A model tank car needs the hollow body of its riveted tank, with the dome's wall. Datum: the tank's axis at mid-length.

- End caps seat at ±75 mm: 33 mm across, with a 29.8 × 4 mm tapered spigot and a bottom key 1.6 wide, 3 long, reaching 15.5 mm from the axis.
- The dome cap seats 24.6 mm above the axis: 23.4 mm across, spigot 20.2 × 4 mm, the same key reaching 10.7 mm from the dome's axis, toward one end.
- Running boards lie 17.0 mm below the axis, their inner edges 13.5 mm from the centre line.
- A pad at the middle lies 17.4 mm below; a 2.9 mm tapping screw rises 8.1 mm through it.
- Two lengthwise beams below the pad's level leave a 7.1 mm gap, open from above 44 mm from the middle.
- A 0.8 mm wire handrail runs along each side, 17.1 mm out and 5.3 mm up.
- The 1.5 N car is lifted by the tank.
- Rivets and a top seam must show.
- 20,000 a year.

One polystyrene moulding carries the shell, dome and all their detail, which 20,000 a year justifies. The mould opens sideways and parts on the top seam, where the line is hidden. So feet, ledges and rail lugs open sideways, and the rivet heads run out along the pull and stay off the seam.

Two cores form the bore and meet in the middle. With 0.5° of draft the wall grows from 1.5 mm at the mouths to 2.2 mm; a single core would make it 2.8 mm. Keyways at the mouths set the caps upright.

Four feet at ±62 mm stand on the running boards. A 6 mm boss with a 2.3 mm pilot hole takes the screw. One screw alone would let the tank turn, so two keys, 6.7 mm wide, drop 1.6 mm between the beams at ±44 mm. Four lugs on each side hold the handrail in 1.1 mm notches.

The part in FreeCAD (millimetres):

```python
"""Barrel."""

import math
import FreeCAD as App
import Part
from FreeCAD import Vector

DRAFT, ROOT_R = 1, 0.4
FRAME_W = 39
SILL_Z = 20.1
DECK_T = 0.4
OPENING_W = 27
DECK_Z = SILL_Z + DECK_T
TANK_R, TANK_Z = 16.5, 37.5
BARREL_L = 150
WALL = 1.5
BORE_DRAFT = 0.5
CEMENT_GAP = 0.1
CAP_KEY_W, CAP_KEY_H, CAP_KEY_L = 1.6, 0.5, 3
SADDLE_Y, BAND_W, SEAM_W, RELIEF = 62, 2.4, 1.3, 0.25
RIVET_R, RIVET_H, RIVET_INSET, RING_RIVETS, DOME_RIVETS = 0.35, 0.18, 1.1, 48, 36
COURSE_Y = 24  # rivet rows beside the dome
RIVET_TAIL = 1.8  # the heads run out toward the seam, so that the mould's halves draw
FOOT_X, FOOT_T, FOOT_LIP, SADDLE_TOP = 15.7, 2.8, 0.9, (13.2, -9)
LEDGE_X, LEDGE_Z, LEDGE_L, LEDGE_EDGE = 18, 8.4, 30, 0.8
DOME_R, DOME_H, DOME_GRAB_Z, DOME_GRAB_L, DOME_FLANGE = 11.7, 24.6, 21, 4, 1.6
BOSS_D, BOSS_H, PILOT_D, ANCHOR_W, ANCHOR_L = 6, 9, 2.3, 4, 18
KEY_Y, KEY_X, KEY_T, KEY_H = 44, 3.35, 2.4, 1.6
RAIL_X = 17.1
RAIL_Z = 5.3
LUG_Y, LUG_W = (66, 33), 2.8
LUG_PROFILE = [(-3.2, 2.5), (-0.4, 1.9), (1.1, 1.1), (1.1, 0.6), (-0.55, 0.55), (-0.55, -0.55), (0.5, -0.6), (0.5, -1.3), (-2, -1.7)]  # about the wire

ORIGIN, X, Y, Z = Vector(0, 0, 0), Vector(1, 0, 0), Vector(0, 1, 0), Vector(0, 0, 1)


def slope(angle):
    return math.tan(math.radians(angle))


def both(values):
    return [side * v for v in values for side in (-1, 1)]


def half_turn(part):
    return part.rotated(ORIGIN, Z, 180)


def two_sided(parts):
    return parts + [half_turn(part) for part in parts]


def in_rows(parts, distances):
    """Copies of the parts at these distances along the barrel, both ways from its middle."""
    return [part.translated(Vector(0, y, 0)) for y in both(distances) for part in parts]


def along_barrel(part):
    """Lay a part drawn about z along the barrel; its +z end points to -y."""
    return part.rotated(ORIGIN, X, 90)


def upright(radius, height, seam=45):
    """A cylinder up from z = 0, its seam line between the barrel's axes or at another angle."""
    return Part.makeCylinder(radius, height).rotated(ORIGIN, Z, seam)


def polygon(points):
    """A flat face with these corners."""
    return Part.Face(Part.makePolygon(points + points[:1]))


def side_rib(profile, width):
    """A rib across the barrel from (x, z) points, drafted away from the top seam."""
    reach = FRAME_W / 2
    root, tip = width / 2, width / 2 - reach * slope(DRAFT)
    outline = [(0, -root), (reach, -tip), (reach, tip), (0, root)]
    draw = polygon([Vector(x, y, -2 * TANK_R) for x, y in outline]).extrude(Vector(0, 0, 4 * TANK_R))
    return polygon([Vector(x, -width, z) for x, z in profile]).extrude(Vector(0, 2 * width, 0)).common(draw)


def rivet_ring(radius, count):
    """Rivet heads round a cylinder about z, each drawn along x; none stands on the seam."""
    # Drawn in the XZ plane, which keeps each head's own seam line off its outer side
    arc = Part.Arc(
        Vector(RIVET_R, 0, 0),
        Vector(RIVET_R * math.sqrt(0.5), 0, RIVET_R * math.sqrt(0.5)),
        Vector(0, 0, RIVET_R),
    ).toShape()
    tail = Part.makePolygon([
        Vector(0, 0, RIVET_R),
        Vector(-RIVET_TAIL, 0, RIVET_R + RIVET_TAIL * slope(DRAFT)),
        Vector(-RIVET_TAIL, 0, 0),
        Vector(RIVET_R, 0, 0),
    ])
    head = Part.Face(Part.Wire([arc] + tail.Edges)).revolve(ORIGIN, X, 360)
    reach = radius + RIVET_H - RIVET_R
    angles = [math.radians((i + 0.5) * 360 / count) for i in range(count)]
    places = [Vector(reach * math.cos(a), reach * math.sin(a), 0) for a in angles]
    return two_sided([head.translated(p) for p in places if p.x > RIVET_TAIL])


def cap_key(mouth, gap):
    """The keyway, with this gap, for the key that clocks a cap in a bore of this radius; z = 0 is the mouth."""
    length = CAP_KEY_L + 2 * gap
    w, h = (CAP_KEY_W + gap) / 2, CAP_KEY_H + gap / 2
    inset = length * slope(DRAFT)
    wedge = Part.makeWedge(
        -w, 0, -mouth - h, -mouth - h + inset, -w + inset,
        w, length, -mouth + h, -mouth + h - inset, w - inset,
    )
    return wedge.rotated(ORIGIN, X, -90)


def bore(mouth, depth):
    """The room of one bore core and its keyway, down from the mouth at z = 0."""
    core = Part.makeCone(mouth - depth * slope(BORE_DRAFT), mouth, depth, Vector(0, 0, -depth))
    return core.fuse(cap_key(mouth, CEMENT_GAP))


# One bore core reaches from the middle to the -y end
barrel_bore = along_barrel(bore(TANK_R - WALL, BARREL_L / 2)).translated(Vector(0, -BARREL_L / 2, 0))
dome_bore = bore(DOME_R - WALL, DOME_H - TANK_R / 2).translated(Vector(0, 0, DOME_H))

sole, seat = DECK_Z - TANK_Z, SILL_Z - TANK_Z
sole_line = [(x, sole + (x - OPENING_W / 2) * slope(DRAFT)) for x in (0, FOOT_X)]
foot = side_rib([*sole_line, SADDLE_TOP, (0, SADDLE_TOP[1])], FOOT_T)
lip = side_rib([*sole_line, (FOOT_X, sole + FOOT_LIP), (0, sole + FOOT_LIP + RELIEF)], FOOT_T + 2 * RELIEF)
ledge = side_rib([(LEDGE_X - 5, LEDGE_Z + 0.1), (LEDGE_X, LEDGE_Z), (LEDGE_X, LEDGE_Z - LEDGE_EDGE), (LEDGE_X - 3, LEDGE_Z - 4)], LEDGE_L)
lug = side_rib([(RAIL_X + x, RAIL_Z + z) for x, z in LUG_PROFILE], LUG_W)
grab = side_rib([(DOME_R + x, DOME_GRAB_Z + z) for x, z in [(-0.5, 0.5), (0.7, 0.35), (0.7, -0.35), (-0.5, -0.5)]], DOME_GRAB_L)
key = side_rib([(0, seat - KEY_H), (KEY_X, seat - KEY_H + 0.1), (KEY_X, WALL - TANK_R), (0, WALL - TANK_R)], KEY_T)
band = polygon([
    Vector(0, -BAND_W / 2 - RELIEF, TANK_R - RELIEF),
    Vector(0, -BAND_W / 2 + RELIEF, TANK_R + RELIEF),
    Vector(0, BAND_W / 2 - RELIEF, TANK_R + RELIEF),
    Vector(0, BAND_W / 2 + RELIEF, TANK_R - RELIEF),
]).revolve(ORIGIN, Y, 360)
shell_rivets = [along_barrel(head) for head in rivet_ring(TANK_R, RING_RIVETS)]
dome_rivets = rivet_ring(DOME_R, DOME_RIVETS)

# Top seam, and its line up the dome
seam_foot = (SEAM_W + 0.4) / 2
seam_top = seam_foot - 0.7 / slope(60)
top_seam = polygon([
    Vector(-seam_foot, -BARREL_L / 2, TANK_R - 0.35),
    Vector(seam_foot, -BARREL_L / 2, TANK_R - 0.35),
    Vector(seam_top, -BARREL_L / 2, TANK_R + 0.35),
    Vector(-seam_top, -BARREL_L / 2, TANK_R + 0.35),
]).extrude(Vector(0, BARREL_L, 0))
dome_seam = [
    polygon([Vector(0.4, y, 0), Vector(0, y + 0.4, 0), Vector(-0.4, y, 0), Vector(0, y - 0.4, 0)]).extrude(Vector(0, 0, DOME_H + 1))
    for y in both([DOME_R - 0.2])
]

# Dome on its flange, and the shell; the flange's outline also trims the dome to its height
dome = along_barrel(Part.makeCylinder(TANK_R + RELIEF, BARREL_L, Vector(0, 0, -BARREL_L / 2)))
dome = dome.fuse(upright(DOME_R, DOME_H + 1))
dome_root = [edge for edge in dome.Edges if isinstance(edge.Curve, Part.BSplineCurve)]
dome = dome.makeFillet(ROOT_R, dome_root).multiFuse(dome_seam)
dome = dome.common(upright(DOME_R + DOME_FLANGE, DOME_H, 90))
# The shell's own seam line lies under the top seam
shell = along_barrel(upright(TANK_R, BARREL_L, 90)).translated(Vector(0, BARREL_L / 2, 0))
shell = shell.multiFuse([top_seam] + in_rows([band], [SADDLE_Y])).removeSplitter()
barrel = shell.fuse(dome)

# Feet, ledges, rail lugs and dome grabs on both sides
saddle = foot.fuse(lip).removeSplitter()
fittings = two_sided([ledge, grab])
fittings += in_rows(two_sided([saddle]), [SADDLE_Y])
fittings += in_rows(two_sided([lug]), LUG_Y)
# Keys between the frame's beams keep the tank from turning on its screw
fittings += in_rows(two_sided([key]), [KEY_Y])
barrel = barrel.multiFuse(fittings)

# Rivet rows
rivets = in_rows(shell_rivets, [BARREL_L / 2 - RIVET_INSET, COURSE_Y])
rivets += [head.translated(Vector(0, 0, DOME_H - RIVET_INSET)) for head in dome_rivets]
barrel = barrel.multiFuse(rivets)

barrel = barrel.cut(barrel_bore).cut(half_turn(barrel_bore)).cut(dome_bore)

# Anchor pad and screw boss
pad = Part.makeBox(ANCHOR_W, ANCHOR_L, WALL, Vector(-ANCHOR_W / 2, -ANCHOR_L / 2, seat))
boss = upright(BOSS_D / 2, BOSS_H, 90).translated(Vector(0, 0, seat))
pilot = Part.makeCylinder(PILOT_D / 2, BOSS_H, Vector(0, 0, seat))
barrel = barrel.fuse(pad.fuse(boss).removeSplitter()).cut(pilot)

result = barrel
Part.show(result)
```
